In a gear pump for trucks, a plate at each end of the gears closes the tooth spaces and takes up wear. The gears are 61 mm outside with 35 journals, 33 in the undercut beside the gear, on 50.8 centres, and turn at up to 2,200 rpm in bores of 61.1. Between gear face and cover there is 9.5 of room, plus 0.05 of play. From the cover, two roller bearings of 47 diameter stand out by 3.5. Delivery oil at 200 bar lies above the mesh and suction oil below it. The same pressures must press the plate toward the gears, kept apart behind it by rubber strips 7.3 x 3 x 3. Oil trapped between meshing teeth must escape. Each pump takes two, so 6,000 are made a year.

Hardened gear faces rub on this plate under pressure, so it is CuSn12 bronze, milled from a casting and lapped flat.

Two 61 lobes follow the bores, with 0.1 of play, and join in a waist that leaves the suction and delivery chambers open. The thickness is 9.5. Bores of 36 clear the journals, and recesses 47.05 wide and 4 deep take the bearings with 0.5 to spare.

Six slots in the back hold the strips: two between the recesses and four from recess to rim, where the gaps are about 7 wide. The strips are a little longer, so they seal at both ends. The slots are 2.6 deep, which squeezes a 3 strip by up to 0.4 against the cover.

On the gear side two grooves, 12 wide and 2.5 deep, start 6.2 above and below the line of centres. They lead trapped oil to either chamber, and the 12.4 land between them keeps the chambers apart.

CAD program (FreeCAD, mm):

```python
"""Thrust plate. Z = 0 is the back."""

import math

import FreeCAD as App
import Part
from FreeCAD import Vector

CENTRES = 50.8
DRIVE_X, IDLER_X = -CENTRES / 2, CENTRES / 2
GEARS = [(DRIVE_X, 0), (IDLER_X, 0)]
UNDERCUT_D = 33
UNDERCUT_R = 1.5
PLATE_D = 61
PLATE_T = 9.5
PLATE_BORE = UNDERCUT_D + 2 * UNDERCUT_R
WAIST_R = 6
WAIST_ANGLE = 180 - math.degrees(math.acos(CENTRES / (PLATE_D + 2 * WAIST_R)))
RECESS_D, RECESS_DEPTH = 47.05, 4
STRIP_L = 7.3
SLOT_W = 4.2
SLOT_DEPTH = 2.6
STRIP_ANGLE = 55
STRIP_PITCH = 17
STRIP_R = (RECESS_D + PLATE_D) / 4
STRIPS = [(0, side * STRIP_PITCH / 2, 0) for side in (1, -1)] + [
    (a * (IDLER_X + STRIP_R * math.cos(math.radians(STRIP_ANGLE))),
     b * STRIP_R * math.sin(math.radians(STRIP_ANGLE)),
     a * b * STRIP_ANGLE) for a in (1, -1) for b in (1, -1)]
SPILL_W, SPILL_Y, SPILL_DEPTH, SPILL_R = 12, 6.2, 2.5, 3


def bore(d, start, end, places=((0, 0),)):
    return [Part.makeCylinder(d / 2, end - start, Vector(x, y, start)) for x, y in places]


def plate_outline():
    angle = math.radians(WAIST_ANGLE)
    x = IDLER_X + PLATE_D / 2 * math.cos(angle)
    y = PLATE_D / 2 * math.sin(angle)
    rim_x = IDLER_X + PLATE_D / 2
    waist_y = (PLATE_D / 2 + WAIST_R) * math.sin(angle) - WAIST_R
    arcs = [
        Part.Arc(Vector(x, -y, 0), Vector(rim_x, 0, 0), Vector(x, y, 0)),
        Part.Arc(Vector(x, y, 0), Vector(0, waist_y, 0), Vector(-x, y, 0)),
        Part.Arc(Vector(-x, y, 0), Vector(-rim_x, 0, 0), Vector(-x, -y, 0)),
        Part.Arc(Vector(-x, -y, 0), Vector(0, -waist_y, 0), Vector(x, -y, 0)),
    ]
    return Part.Face(Part.Wire([arc.toShape() for arc in arcs]))


plate = plate_outline().extrude(Vector(0, 0, PLATE_T))
for hole in bore(PLATE_BORE, 0, PLATE_T, GEARS) + bore(RECESS_D, 0, RECESS_DEPTH, GEARS):
    plate = plate.cut(hole)

slot_l = STRIP_L + 2 * SLOT_W
for x, y, turn in STRIPS:
    slot = Part.makeBox(slot_l, SLOT_W, SLOT_DEPTH, Vector(-slot_l / 2, -SLOT_W / 2, 0))
    slot.rotate(Vector(0, 0, 0), Vector(0, 0, 1), turn)
    slot.translate(Vector(x, y, 0))
    plate = plate.cut(slot)

# Grooves that let trapped oil out of the mesh
for y in (SPILL_Y, -SPILL_Y - 30):
    groove = Part.makeBox(SPILL_W, 30, SPILL_DEPTH, Vector(-SPILL_W / 2, y, PLATE_T - SPILL_DEPTH))
    corners = [e for e in groove.Edges if e.BoundBox.ZLength > SPILL_DEPTH / 2]
    plate = plate.cut(groove.makeFillet(SPILL_R, corners))

result = plate.removeSplitter()
Part.show(result)
```
